Folding propeller blade for a spraying drone, for the two rotors that turn anticlockwise seen from above. Two blades make a propeller, so we use 4,000 a year.

The blade swings on an upright pivot 32 mm from the shaft's axis. A bronze bush, 12 mm outside and 11 mm long, is pressed into it. It sits between two flat washers, 28 mm across and 11.4 mm apart. The hub's middle block ends 15.5 mm from the shaft's axis, and the blade must swing 90° both ways past it. No part may reach beyond 500 mm from the shaft.

Each blade lifts 62 N in hover at about 2,800 rpm and 110 N at 3,750 rpm. A pair may take 7.8 N m at the latter. The speed limit is 4,200 rpm, where allow 3.9 kN of pull. Expect spray, sun and the odd stalk.

At 4,000 a year a twisted aerofoil is best moulded, with the parting along its camber line. PA6-GF30 is tough enough for knocks.

The tip lies 451 mm from the pivot, so the propeller is 966 mm across. The chord is widest, 62 mm, at 90 mm from the pivot. The pitch falls from 17° there to about 6° at the tip, since the tip moves faster.

The root is an eye 32 mm across and 11.4 mm thick. The pull of 3.9 kN puts 3,900 / (12 x 11) = 30 MPa on the bore, and 19 MPa on the eye's net section of 205 mm². A flat on its inner side leaves 1 mm to the hub's block.

So thick a root would sink and warp, so narrow grooves core it out. They run round the eye and along the shank, in line with the pull, and cut few of the fibres' load paths.

The model, in CadQuery:

```python
"""CCW blade."""

import math
import cadquery as cq

HUB_R = 16
BLADE_ROOT_T = 11.4
BLADE_BUSH_D = 12
BLADE_ROWS = [  # from the pivot; leading edge y and z; trailing edge y and z; thickness
    (7, 13.5, 0, -13.5, 0, 10.4),
    (24, 14.5, 1, -16, -1.5, 9.5),
    (44, 15, 4, -24, -3.5, 7.3),
    (66, 18, 8, -37, -7, 6.2),
    (90, 19, 9.5, -40, -8.5, 6),
    (140, 20, 9, -36, -6, 5.5),
    (200, 21, 8.5, -30, -3.5, 5),
    (270, 20, 6.5, -25, -2.5, 4),
    (340, 15, 2, -22, -4, 3.2),
    (400, 7, -4.5, -20, -8, 2.5),
    (433, -1, -9.5, -19, -11.7, 2),
    (451, -8, -12.5, -18, -13.5, 1.4),
]


def spun(profile):
    """Revolves a profile of corners (r, z) about the z axis."""
    return cq.Workplane("XZ").polyline(profile).close().revolve(360, (0, 0, 0), (0, 1, 0))


SIDES = (-1, 1)
BLADE_STATIONS = (1, 0.85, 0.65, 0.45, 0.28, 0.14, 0.05, 0.012)
BLADE_CAMBER, BLADE_LAND = 0.04, 0.8


def blade_point(row, s, side):
    """A point of the aerofoil, s of the chord behind the leading edge, on the upper (1) or lower (-1) skin or midway (0)."""
    x, lead_y, lead_z, trail_y, trail_z, thick = row
    half = 5 * thick * (0.2969 * math.sqrt(s) - 0.126 * s - 0.3516 * s**2 + 0.2843 * s**3 - 0.1036 * s**4) + BLADE_LAND / 2 * s  # NACA four-digit
    camber = 4 * BLADE_CAMBER * min(x / 100, 1) * (lead_y - trail_y) * s * (1 - s)
    return cq.Vector(x, lead_y + (trail_y - lead_y) * s, lead_z + (trail_z - lead_z) * s + camber + side * half)


def blade_section(row):
    points = [*(blade_point(row, s, 1) for s in BLADE_STATIONS), blade_point(row, 0, 0), *(blade_point(row, s, -1) for s in reversed(BLADE_STATIONS))]
    steps = [*(-math.sqrt(s) for s in BLADE_STATIONS), 0, *(math.sqrt(s) for s in reversed(BLADE_STATIONS))]
    return cq.Wire.assembleEdges([cq.Edge.makeSpline(points, parameters=steps), cq.Edge.makeLine(points[-1], points[0])])


SHANK_GROOVES, GROOVE_W, EYE_GROOVE_R, EYE_WEB = (0.2, 0.34, 0.49, 0.68), 1.4, 11, 5  # they core the root out along the lines of its load


def shank_groove(s):
    """Sections of a groove under the shank, which grows shallow toward the fourth row."""
    tops = [blade_point(row, s, -below) for row, below in zip(BLADE_ROWS, (0.08, 0.12, 0.14, 0.45))]
    tops[0] = cq.Vector(math.sqrt(EYE_GROOVE_R**2 - tops[0].y ** 2), tops[0].y, tops[0].z)
    w = GROOVE_W / 2
    corners = [(-w - 0.2, -7), (w + 0.2, -7), (w, 0), (-w, 0)]
    return [cq.Wire.makePolygon([top + cq.Vector(0, y, z) for y, z in corners], close=True) for top in tops]


half, bore = BLADE_ROOT_T / 2, BLADE_BUSH_D / 2

blade = cq.Workplane(obj=cq.Solid.makeLoft([blade_section(row) for row in BLADE_ROWS]))
blade = blade.union(spun([(bore, -half), (HUB_R - 0.2, -half), (HUB_R, 0), (HUB_R - 0.2, half), (bore, half)]))
blade = blade.cut(
    cq.Workplane("XY", origin=(-HUB_R, 0, 0)).box(0.5, 2 * HUB_R, BLADE_ROOT_T, centered=(False, True, True))
)

for side in SIDES:
    blade = blade.cut(
        spun(
            [
                (EYE_GROOVE_R - GROOVE_W / 2, side * EYE_WEB / 2),
                (EYE_GROOVE_R + GROOVE_W / 2, side * EYE_WEB / 2),
                (EYE_GROOVE_R + GROOVE_W / 2 + 0.2, side * half),
                (EYE_GROOVE_R - GROOVE_W / 2 - 0.2, side * half),
            ]
        )
    )

for s in SHANK_GROOVES:
    blade = blade.cut(cq.Workplane(obj=cq.Solid.makeLoft(shank_groove(s), True)))

result = blade
```
